This part is the body of the linear drive in a powered prosthetic knee: it holds the motor's stator and carries 3.2 kN of push or pull along its axis between a thrust bearing and the drive's foot. From its lower end upward, the foot enters as a 50 mm spigot 12 long, with six M3 threads at 5 mm (0, 60 degrees and so on) and a 3 mm dowel at 3 mm and 30 degrees; the stator, 50 mm across, lies from 22.5 to 54.5, with windings 46.8 across for 4 mm beyond each end and leads leaving at 16.5 mm and 205 degrees; a bearing pair of 42 mm lies from 62 to 76, held from above by a nose with an M44×1 thread. The room is 58 mm across up to 58, and 50 above 63, where the battery is near; 300 are needed a year.

Stator, bearings and foot must share one axis, so the housing is turned as a single tube. I choose 7075-T6 because the walls have to be thin and it also leads the motor's heat away.

It is 55 mm outside over a 50.05 mm bore, in which the stator is bonded against a small step. From the windings' upper end it tapers to 47 mm to pass the battery.

An inner shoulder 2.7 mm thick takes the bearings' push: 3,200 / (π × 42 × 2.7) = 9 MPa in shear. Pull goes through the nose's thread. The thinnest ring, at the thread's relief, has 194 mm² and sees 17 MPa.

Six countersunk holes hold the foot, each screw taking some 530 N in pull; the heads sink into the 2.5 mm wall. A notch 3.02 mm wide, open at the lower end, slides over the dowel and sets the angle. The leads leave by a 9 mm hole, just below the stator.

The part in FreeCAD (millimetres):

```python
"""Motor housing. Its z counts from the drive's lower pivot, 10 mm below the housing's lower end."""

import FreeCAD as App
import Part
from FreeCAD import Vector

DOWEL_SLIP = 3.02
LEAD_IN, GLUE = 0.4, 0.05
FINE = 1
RELIEF = 2
SUNK_HEAD_D = 6.7
MOTOR_D = 50
STACK_TO = 64.5
THRUST = (30, 42, 7)
THRUST_FROM = 72
THRUST_CLEAR = 38.5
THRUST_TO = THRUST_FROM + 2 * THRUST[2]
HOUSING_D, HOUSING_NECK_D, HOUSING_FROM, HOUSING_CONE, HOUSING_TO, WINDING_ROOM = 55, 47, 10, (68, 73), 93, (48.6, 69.3)
NOSE_THREAD = 44
FOOT_SCREWS = range(0, 360, 60)
FOOT_SCREW_Z = 15
FOOT_SCREW_SINK = 0.25
KEY_TURN = 30
KEY_NOTCH = 5
LEAD_HOLE_D, LEAD_HOLE_Z, LEAD_HOLE_TURN = 9, 26.5, 205
METRIC = {2: (0.4, 2.4, 1.5), 2.5: (0.45, 2.9, 2), 3: (0.5, 3.4, 2.5), 4: (0.7, 4.5, 3), 5: (0.8, 5.5, 4), 8: (1.25, 9, 6)}
FAR = 60

ORIGIN, X, Z = Vector(0, 0, 0), Vector(1, 0, 0), Vector(0, 0, 1)


def turned(profile):
    """A solid of revolution from (diameter, z) corners."""
    points = [Vector(d / 2, 0, z) for d, z in profile]
    return Part.Face(Part.makePolygon(points + points[:1])).revolve(ORIGIN, Z, 360)


def drilled(d, depth, turn, z, above=1):
    """A radial hole into the housing's outside."""
    hole = Part.makeCylinder(d / 2, depth + above, Vector(HOUSING_D / 2 - depth, 0, z), X)
    return hole.rotated(ORIGIN, Z, turn)


def countersink(d, turn, z, above=1):
    """A radial 90 degree cone, d wide at the housing's outside."""
    r = d / 2
    cone = Part.makeCone(0, r + above, r + above, Vector(HOUSING_D / 2 - r, 0, z), X)
    return cone.rotated(ORIGIN, Z, turn)


def housing_outside():
    return [(HOUSING_D - 1, HOUSING_FROM), (HOUSING_D, HOUSING_FROM + 0.5), (HOUSING_D, HOUSING_CONE[0]), (HOUSING_NECK_D, HOUSING_CONE[1]), (HOUSING_NECK_D, HOUSING_TO - 0.5), (HOUSING_NECK_D - 1, HOUSING_TO)]


def housing_inside():
    return [
        (MOTOR_D + GLUE + 2 * LEAD_IN, HOUSING_FROM), (MOTOR_D + GLUE, HOUSING_FROM + LEAD_IN), (MOTOR_D + GLUE, STACK_TO),
        (WINDING_ROOM[0], STACK_TO), WINDING_ROOM, (THRUST_CLEAR, WINDING_ROOM[1]), (THRUST_CLEAR, THRUST_FROM),
        (THRUST[1], THRUST_FROM), (THRUST[1], THRUST_TO - 0.7), (NOSE_THREAD - FINE, THRUST_TO - 0.2),
        (NOSE_THREAD + 0.3, THRUST_TO - 0.2), (NOSE_THREAD + 0.3, THRUST_TO - 0.2 + RELIEF), (NOSE_THREAD, THRUST_TO - 0.2 + RELIEF), (NOSE_THREAD, HOUSING_TO),
    ]


housing = turned(housing_outside() + housing_inside()[::-1])
housing = housing.cut(drilled(LEAD_HOLE_D, 5, LEAD_HOLE_TURN, LEAD_HOLE_Z))
for turn in FOOT_SCREWS:
    housing = housing.cut(drilled(METRIC[3][1], 4, turn, FOOT_SCREW_Z))
    housing = housing.cut(countersink(SUNK_HEAD_D + 2 * FOOT_SCREW_SINK, turn, FOOT_SCREW_Z))
notch = Part.makeBox(FAR, DOWEL_SLIP, 2 * KEY_NOTCH, Vector(0, -DOWEL_SLIP / 2, HOUSING_FROM - KEY_NOTCH))
housing = housing.cut(notch.rotated(ORIGIN, Z, KEY_TURN))

result = housing
Part.show(result)
```
